Driven by the steel cup of a 26 W motor, this wheel moves the air in an 80 mm axial fan at 11,000 rpm, anticlockwise seen from the inlet, and up to 60 °C; the motor's windings are live beneath it, so it must be UL 94 V-0. Measured from the fan's outlet face, the cup is 40 mm in diameter and reaches from 7 to 29 mm, its top edge bevelled by 1.2 mm, with three 2.7 mm holes, 1.1 mm deep, in its top on a 16.2 mm radius, and a centre that stands 1 mm higher; the duct round it is 76.2 mm across at 4 mm, 76.6 at 26, and ends at 32 mm. The finished fan is balanced with putty in two planes, and 120,000 wheels are needed a year.

The blades run close to the duct: 74.8 mm across leaves 0.7 mm at least. At 11,000 rpm the pull at their roots is only about 1 MPa, so plastic will do, and I choose stiff glass-filled PBT, V-0.

At 120,000 a year the mould must be simple. Each of the nine blades covers 34° of its 40° share, so none overlaps the next seen along the axis, and two plates release the wheel without slides.

A land 2.5 mm high, 0.1 mm tight on the cup, centres the hub; below it the bore is wider and takes glue. Three 2.5 mm pegs fit the cup's holes and carry the torque. The hub's top has an open eye, 19.5 mm wide, round the cup's raised centre.

For balancing there are twelve small pockets on top, a groove round the cup's rim below, and an index line from which angles are counted.

The part in FreeCAD (millimetres):

```python
"""Impeller."""

import math
import FreeCAD as App
import Part
from FreeCAD import Vector

FAN_H = 32
HUB_D, HUB_LOW, HUB_TOP, HUB_WALL, HUB_EYE, TIP_D, BLADES = 44, 7, 31, 2, 19.5, 74.8, 9
BLADE_ROWS = [(19, -17, 17, 9, 25, 1.9), (38, -13, 21, 11.5, 26.5, 1.5)]  # radius, angle and height of trailing and leading edge, thickness
BLADE_CAMBER = 1.8
POCKETS, POCKET_R, POCKET_D, POCKET_H, INDEX_W = 12, 12.8, 1.6, 1.1, 0.5
CUP_D, PEG_R, PEG_D, PRESS_H, PUTTY_W, PUTTY_H = 40, 16.2, 2.5, 2.5, 0.6, 3
TIGHT = 0.1

O, Z = Vector(0, 0, 0), Vector(0, 0, 1)


def turned(*points):
    """A solid of revolution about z from its (radius, z) outline."""
    outline = [Vector(x, 0, z) for x, z in points]
    return Part.Face(Part.makePolygon(outline + outline[:1])).revolve(O, Z, 360)


def camber(row):
    """Trailing edge, middle and leading edge of a blade's section."""
    r, trail, lead, low, high, _ = row
    a, b = r * math.tan(math.radians(trail)), r * math.tan(math.radians(lead))
    return Vector(r, a, low), Vector(r, (a + b) / 2, (low + high) / 2 + BLADE_CAMBER), Vector(r, b, high)


def under_blade():
    """The room under a blade, where the hub's draft runs the other way."""
    sections = []
    for row in BLADE_ROWS:
        a, m, b = camber(row)
        sides = Part.makePolygon([
            b,
            Vector(b.x, b.y + 0.1, b.z),
            Vector(b.x, b.y + 0.9, HUB_LOW - 1),
            Vector(a.x, a.y - 0.2, HUB_LOW - 1),
            Vector(a.x, a.y - 0.1, a.z),
            a,
        ])
        sections.append(Part.Wire([Part.Arc(a, m, b).toShape()] + sides.Edges))
    return Part.makeLoft(sections, True, True)


def pins(count, radius, start, diameter, z, depth):
    """A ring of cylinders that go down from z."""
    cylinders = []
    for i in range(count):
        angle = math.radians(start + i * 360 / count)
        centre = Vector(radius * math.cos(angle), radius * math.sin(angle), z)
        cylinders.append(Part.makeCylinder(diameter / 2, depth, centre, Vector(0, 0, -1)))
    return cylinders


r, under, lean = HUB_D / 2, HUB_TOP - HUB_WALL, 0.45

sections = []
for row in BLADE_ROWS:
    (a, m, b), half = camber(row), Vector(0, 0, row[-1] / 2)
    sections.append(Part.Wire([
        Part.Arc(a + half, m + half * 1.5, b + half).toShape(),
        Part.LineSegment(b + half, b - half).toShape(),
        Part.Arc(b - half, m - half * 1.5, a - half).toShape(),
        Part.LineSegment(a - half, a + half).toShape(),
    ]))
# the half turns keep the seams of the round tools away from the blade
blade = Part.makeLoft(sections, True, True).common(
    Part.makeCylinder(TIP_D / 2, FAN_H).rotated(O, Z, 180)
)
relief = under_blade().cut(
    turned((0, 0), (r - 1.4 * lean, 0), (r, HUB_TOP), (0, HUB_TOP)).rotated(O, Z, 180)
)

impeller = turned((0, HUB_LOW), (r + lean, HUB_LOW), (r, HUB_TOP), (0, HUB_TOP))
impeller = impeller.makeFillet(3, [e for e in impeller.Edges if e.CenterOfMass.z > HUB_TOP - 0.01])
for i in range(BLADES):
    impeller = impeller.cut(relief.rotated(O, Z, i * 360 / BLADES))
for i in range(BLADES):
    impeller = impeller.fuse(blade.rotated(O, Z, i * 360 / BLADES))

# a land is pressed on the rotor cup and centres the hub; a groove round the cup's rim takes the balancing putty of the lower plane
cup, land, groove = CUP_D / 2, (CUP_D - TIGHT) / 2, HUB_LOW + PUTTY_H
impeller = impeller.cut(
    turned((0, HUB_LOW), (cup + PUTTY_W + 0.1, HUB_LOW), (cup + PUTTY_W, groove), (cup + 0.3, groove + 0.3), (cup + 0.1, under - PRESS_H - 2),
           (land, under - PRESS_H - 1), (land, under - 1), (land - 1, under), (HUB_EYE / 2 + 0.05, under), (HUB_EYE / 2, HUB_TOP), (0, HUB_TOP))
)

# pockets for the putty of the upper plane
pockets = Part.makeCompound(pins(POCKETS, POCKET_R, 0, POCKET_D, HUB_TOP, POCKET_H))
# index line, from which the balancer counts its angles
index = Part.makeBox(
    r - 3 - HUB_EYE / 2, INDEX_W, INDEX_W,
    Vector(HUB_EYE / 2 + 0.5, -INDEX_W / 2, HUB_TOP - INDEX_W / 2),
).rotated(O, Z, 180 + 180 / POCKETS)
# pegs that the rotor cup drives
pegs = pins(3, PEG_R, 15, PEG_D, under, 1)

result = impeller.cut(pockets).cut(index).multiFuse(pegs)
Part.show(result)
```
